- Links a gas strut to the inner face of a glazed cabinet door; the strut pulls the door shut and stops it when open.
- Datum: on the door's inner face, midway between two M5 threaded holes set 18 mm apart in a level row. The block behind them is 36 mm wide; beyond it the door's face is a 2 mm aluminium sheet over a hollow.
- Strut eye: 8 mm bore, upright axis 20 mm inward from the door. Its upper face is 22 mm below datum. It turns on a shoulder screw whose M6 thread points up.
- A fixed frame strip crosses above when the door shuts: stay within 12 mm above datum.
- Load: 80 N always, up to 430 N when someone pushes the open door against the stop.
- Outdoors; 240 a year.

The strut pulls level, below the screws and away from the door, so this bracket is bent and twisted at once. I fold it from 4 mm S235: one leg flat on the door, the other reaching 33 mm inward over the strut's eye.

The pin's middle is about 27 mm below the screws, so 430 N bends the upright leg with 11.6 N m. Across the two 5.5 mm holes 49 mm of width remains, and the stress is 89 MPa.

The bending decides the width: a leg as narrow as the block would keep only 25 mm beside the holes, and the stress would be 174 MPa. Against the twist the extra width helps little. The sheet beyond the block gives way, so the leg tips over the block's edge, 27 mm from the far screw. 430 N straight along the door, 20 mm out from it, then pulls that screw with 320 N. Straight away from the door the same 430 N pulls harder: it levers the leg over its top edge, 9 mm above the screws, and pulls each of them with 860 N. An M5 screw bears several times that. The upright leg ends 9 mm above the screws, 3 under the frame strip. A 6.2 mm hole takes the shoulder screw's thread, with a locknut on top.

CAD program (CadQuery, mm):

```python
"""Closer angle. The brief's datum is at x = 0, y = 0, z = 1218."""

import cadquery as cq

DOOR_T = 25
HINGE_IN = 10
ANGLE_T = 4
ANGLE_SCREWS = (-9, 9)
CLOSER_EYE = (35, 200)
CLOSER_Z = 1196
CLOSER_SCREW_Z = 1218
CLOSER_ANGLE_W = 60


def door_angle(foot, top, reach, width):
    """x inward from the door's inner face, z up from the ground."""
    end = reach + 13
    return (
        cq.Workplane("XZ")
        .polyline([
            (0, foot),
            (end, foot),
            (end, foot + ANGLE_T),
            (ANGLE_T, foot + ANGLE_T),
            (ANGLE_T, top),
            (0, top),
        ])
        .close()
        .extrude(width / 2, both=True)
        .edges(cq.selectors.NearestToPointSelector((0, 0, foot)))
        .fillet(2 * ANGLE_T)
        .edges(cq.selectors.NearestToPointSelector((ANGLE_T, 0, foot + ANGLE_T)))
        .fillet(ANGLE_T)
    )


reach = CLOSER_EYE[0] + HINGE_IN - DOOR_T
screw_holes = (
    cq.Workplane("YZ", origin=(0, 0, CLOSER_SCREW_Z))
    .pushPoints([(y, 0) for y in ANGLE_SCREWS])
    .circle(5.5 / 2)
    .extrude(ANGLE_T)
)
eye_hole = cq.Workplane("XY", origin=(reach, 0, CLOSER_Z)).circle(6.2 / 2).extrude(ANGLE_T)

result = (
    door_angle(CLOSER_Z, CLOSER_SCREW_Z + 9, reach, CLOSER_ANGLE_W)
    .cut(screw_holes)
    .cut(eye_hole)
)
```
